Two cameras and a gyro, 253 g together, have to be mounted on the tilt drive of a drone's camera ball, and the same piece closes the ball's printed drum; 60 a year. Datum is the tilt axis, x along the view, y up, in mm. The drive's flange is 34 across with four M3 taps at (±9.5, ±9.5). The drum's opening is 128 across, with M3 inserts at (10, ±56) and (−57, 0). On the other face lie the day camera, taps at (±29, 25), the thermal camera, (1, −40) and (19, −40), and the gyro, (−42, −12) and (−26, −30). The flat bodies of both cameras cover part of the flange. The drive gives 0.15 N m. Landings reach 3 g, and rain must stay out.

Everything here is flat and needs only holes, so I laser cut a disc from 3 mm 6061. Metal keeps both cameras pointing the same way and spreads their heat. At 3 g they load it with only 7.5 N.

The disc is 127.7 mm across, 0.15 mm clear of the drum's opening all round. That centres the drum on the drive and leaves a fine gap for sealant.

The cameras lie over three of the flange's screws, so no head may stand proud. Those four holes are countersunk from the camera side after cutting. The sink goes 1.7 mm deep and leaves 1.3 mm of plain hole, which is why the sheet isn't thinner. The other holes are plain 3.4 mm, with screws put in from the drive's side, where they can be reached. Sealant at the rim alone doesn't keep the rain out: all 13 holes lead into the drum, and a bare metal head isn't tight. So every screw gets a ring of the same sealant under its head too. On the four countersunk heads it's wiped flush before the cameras go on, so that they still lie flat.

The part in FreeCAD (millimetres):

```python
"""Camera plate."""

import math
import FreeCAD as App
import Part
from FreeCAD import Vector


def ring(radius, count, start=0):
    return [(radius * math.cos(a), radius * math.sin(a)) for a in (math.radians(start + 360 * k / count) for k in range(count))]


def pair(x, y=0):
    return [(x, y), (-x, y)]


CLEAR = {2: 2.4, 2.5: 2.9, 3: 3.4, 4: 4.5}
SINK_D = 6.8  # for ISO 10642 M3
LENS_OFFSET = 25
CAMERA_PLATE_D = 127.7
CAMERA_PLATE_T = 3
DRUM_SCREWS = [(10, 56), (-57, 0), (10, -56)]
DAY_SCREWS, HEAT_SCREWS, GYRO_SCREWS = pair(29, LENS_OFFSET), [(1, -40), (19, -40)], [(-42, -12), (-26, -30)]
OUTPUT_SCREWS = ring(13.5, 4, 45)


def rod(d, z0, z1, x=0, y=0):
    return Part.makeCylinder(d / 2, z1 - z0, Vector(x, y, z0))


def countersink(x, y):
    return Part.makeCone(0, SINK_D / 2, SINK_D / 2, Vector(x, y, -SINK_D / 2))


plate = rod(CAMERA_PLATE_D, -CAMERA_PLATE_T, 0)
for x, y in OUTPUT_SCREWS + DRUM_SCREWS + DAY_SCREWS + HEAT_SCREWS + GYRO_SCREWS:  # every screw gets sealant under its head
    plate = plate.cut(rod(CLEAR[3], -CAMERA_PLATE_T, 0, x, y))
for x, y in OUTPUT_SCREWS:
    plate = plate.cut(countersink(x, y))

result = plate
Part.show(result)
```
